Each link of a robot's plastic track is hinged to the next by one of these; a robot has 142, so the shop needs 284,000 a year. From the link's outer edge, the bore begins with a recess 1.6 mm in diameter and 1 mm deep. It then runs straight through to the other edge, at 39 mm, 1.15 mm wide in the link's own knuckles and 1.3 mm in the four eyes of its neighbour. The track pulls with up to 31 N when a motor stalls. The hinge must turn freely in dust, nothing may stand out at either edge, and a technician must be able to drive the piece out with a punch and use it again.

A plain rod could wander out sideways, and one gripped over its full length could not be driven out again. So this pin grips at one end only. It is cold headed from C10C wire, which suits 284,000 a year and wastes almost nothing, then blackened.

The shank is 1.1 mm, free by 0.05 mm in its own link and by 0.2 in the eyes, where the hinge turns. Under the head, 2 mm of knurl measures 1.2 mm and bites into the 1.15 mm bore. A punch from the far edge frees it after 2 mm of travel.

The head is 1.5 × 0.5 mm and stops in the recess, 0.5 mm below the edge. At 37.5 mm under the head, the other end also stays 0.5 mm inside. It is tapered to find the bores.

Four eyes give eight shear planes of 0.95 mm², so 31 N makes 4 MPa.

The part in CadQuery (millimetres):

```python
"""Track pin. z = 0 is the head's underside."""

import cadquery as cq

PIN_D = 1.1
PIN_L = 37.5
PIN_HEAD = (1.5, 0.5)
PIN_KNURL = (1.2, 2)

PIN_PROFILE = [(PIN_D / 2 - 0.3, -PIN_L), (PIN_D / 2, 0.8 - PIN_L), (PIN_D / 2, -PIN_KNURL[1] - 0.2), (PIN_KNURL[0] / 2, -PIN_KNURL[1]), (PIN_KNURL[0] / 2, 0),
               (PIN_HEAD[0] / 2, 0), (PIN_HEAD[0] / 2, PIN_HEAD[1] - 0.2), (PIN_HEAD[0] / 2 - 0.2, PIN_HEAD[1])]

result = (
    cq.Workplane("XZ")
    .polyline([(0, -PIN_L), *PIN_PROFILE, (0, PIN_HEAD[1])])
    .close()
    .revolve(360, (0, 0), (0, 1))
)
```
